A 1.249 mm ceramic ferrule, whose rear end (0.7 mm wide entry cone) lies 4.6 mm behind the plug's front face, needs a carrier that slides but cannot turn. From the same face, the housing has a wall from 3.4 to 4.0 mm with a 2.1 mm hole, then a hexagonal pocket 3.0 mm across flats; the carrier rests on this wall and must be able to retreat 1.2 mm, to a stop at 6.2 mm. A spring, 2.5 mm outside and 1.74 mm inside, presses on it at 5.0 mm with 4.1 to 7.4 N. A fibre with 0.9 mm buffer is bonded in from behind through a guide tube (bore 1.2 mm, outside 1.4 mm), which runs on through a 1.8 mm bore from 10.4 mm. At 400,000 a year, metal waste counts.

Turned from hexagon bar, this piece would use about 47 mm³ of brass for 13 mm³ of product. I cold form it from C260 wire instead: the die makes stem, hexagon and buffer bore. Then the throat is drilled, the seat drilled and reamed, and the piece nickel plated. The seat is reamed wider by twice the thickness of its nickel, so that it has its size after plating.

The hexagon is 2.8 mm across flats and 1 mm long, 0.1 mm clear of its pocket on each side. It rests on the wall in front and carries the spring behind. A 1.9 mm nose passes the wall's hole. At full retreat its front lies 0.3 mm behind the wall, and the hexagon's play lets it shift 0.115 mm toward a corner, where the hole leaves 0.1 mm. A sharp edge could catch there, so the nose's front edge has a 0.2 mm chamfer, which leads it back in. Its seat, 1.235 mm in diameter and 1.5 mm deep, presses the ferrule by 0.014 mm.

The 1.6 mm stem fits inside the spring. The 1.35 mm tail stretches the guide tube by 0.15 mm, and tube and tail still clear the 1.8 mm bore when the carrier retreats. The buffer is bonded over 2.8 mm in a 1 mm bore. A cone then leads the glass into a 0.6 mm throat, narrower than the ferrule's entry.

CAD program (OpenSCAD, mm):

```openscad
/*
LC barrel.

X = 0 is the barrel's own front, 3.1 mm behind the plug's front face; X runs rearward.
*/

$fn = 96;

MATED = 0.5;  // how far its mate pushes a ferrule back
BUFFER_BORE = 1;
LC_POTTED = 2.8;
// ahead of it, a cone leads the glass into a throat that is narrower than the ferrule's entry
THROAT_D = 0.6;
POINT_L = 0.12;
LC_GUIDE_BORE = 1.2;
// a guide tube is stretched over its tail
TAIL_L = 3;
TAIL_FIT = 0.15;
TAIL_LEAD = 0.3;
TAIL_LAND = 0.05;
LC_FERRULE_L = 6.4;
CATCH_AT = 8.6;
LC_TIP_AT = CATCH_AT - 9.9 - MATED;
BARREL_AT = LC_TIP_AT + 4.9;
BARREL_L = 7;
BARREL_NOSE_D = 1.9;
NOSE_LEAD = 0.2;  // chamfer that leads the nose back into the wall's hole after a full retreat
LC_STEM_D = 1.6;
LC_TAIL_D = LC_GUIDE_BORE + TAIL_FIT;
HEX_X = 0.9;
HEX_L = 1;
HEX_FLATS = 2.8;
BARREL_BORE = 1.235;
BARREL_SEAT = LC_TIP_AT + LC_FERRULE_L - BARREL_AT;

eps = 0.01;  // overlap of the bore with the faces that it opens

// Stands its children on the plane across the axis at x.
module across(x) {
    translate([x, 0, 0]) rotate([0, 90, 0]) children();
}

// A round feature from the [x, diameter] corners of its half section.
module revolved(corners) {
    across(0)
        rotate_extrude()
            polygon([for (c = corners) [c[1] / 2, c[0]]]);
}

// The mouth of a tail's bore: nearly as wide as the guide tube, so that the glass meets no ledge.
function funnel(tail_d) = tail_d - TAIL_FIT - 2 * TAIL_LAND;

// The corners from a holder's stem to its end, which leads the guide tube on.
function tail(stem_d, tail_d, end) = [
    [end - TAIL_L, stem_d],
    [end - TAIL_L, tail_d],
    [end - TAIL_LEAD, tail_d],
    [end, tail_d - TAIL_FIT]
];

// The corners of a holder's bore from its end forward: funnel, the length in which the buffer is potted, and the cone to the throat.
function buffer_way(tail_d, end, potted) =
    let (mouth = funnel(tail_d)) [
        [end, mouth],
        [end - (mouth - BUFFER_BORE) / 2, BUFFER_BORE],
        [end - potted, BUFFER_BORE],
        [end - potted - POINT_L, THROAT_D]
    ];

module barrel() {
    revolved([
        [0, 0],
        [0, BARREL_NOSE_D - 2 * NOSE_LEAD],
        [NOSE_LEAD, BARREL_NOSE_D],
        [HEX_X + HEX_L, BARREL_NOSE_D],
        [HEX_X + HEX_L, LC_STEM_D],
        each tail(LC_STEM_D, LC_TAIL_D, BARREL_L),
        [BARREL_L, 0]
    ]);
}

module bore() {
    revolved([
        [BARREL_L + eps, 0],
        [BARREL_L + eps, funnel(LC_TAIL_D)],
        each buffer_way(LC_TAIL_D, BARREL_L, LC_POTTED),
        [BARREL_SEAT, THROAT_D],
        [BARREL_SEAT, BARREL_BORE],
        [-eps, BARREL_BORE],
        [-eps, 0]
    ]);
}

module hexagon() {
    across(HEX_X)
        cylinder(h = HEX_L, r = HEX_FLATS / 2 / cos(30), $fn = 6);
}

difference() {
    union() {
        barrel();
        hexagon();
    }
    bore();
}
```
